A servo motor's front bearing, 62 mm outside, sits in an aluminium shield with its rear face 0.15 mm proud, and something must hold its outer ring there against 340 N of axial push. The shield offers three M4 threads on a 73 mm circle. Seen from the bearing's rear face, a rotating ring 62 mm across starts 4 mm behind it, and the potted coil ends leave a round opening of 84 mm. The bearing's seal and inner ring and the 39 mm shaft collar must stay free. The space is closed and reaches about 100 °C; 20,000 are needed a year.

With a flat seat and three screws, a plain ring stamped from 2 mm DC01 and zinc plated is enough. Its bore of 54 mm bears on the outer 4 mm of the bearing's face and leaves seal and collar free. The outside is 83 mm, which passes the 84 mm opening and leaves 2.75 mm of steel outside each 4.5 mm screw hole.

Because the bearing stands 0.15 mm proud, the screws pull the ring onto the bearing before it can touch the shield.

Each screw takes 340/3 = 113 N at 5.5 mm from the bearing's edge, or 0.62 N m. On 20 mm of plate width that adds about 47 MPa to the bending from tightening.

At 2 mm the plate stays 2 mm clear of the rotating ring. Pan heads 8 mm across reach in to a radius of 32.5 mm, outside that ring's 31 mm.

CAD program (CadQuery, mm):

```python
"""Bearing retainer."""

from math import cos, radians, sin
import cadquery as cq

CLEARANCE = {2.5: 2.9, 3: 3.4, 4: 4.5, 5: 5.5}
RETAINER_D, RETAINER_BORE, RETAINER_T, RETAINER_CIRCLE = 83, 54, 2, 73


def polar(r, angle):
    return r * cos(radians(angle)), r * sin(radians(angle))


def circle_of(d, count, start=0):
    return [polar(d / 2, start + 360 / count * k) for k in range(count)]


RETAINER_SCREWS = circle_of(RETAINER_CIRCLE, 3, 60)

retainer = (
    cq.Workplane("XY")
    .circle(RETAINER_D / 2)
    .circle(RETAINER_BORE / 2)
    .pushPoints(RETAINER_SCREWS)
    .circle(CLEARANCE[4] / 2)
    .extrude(RETAINER_T)
)

result = retainer
```
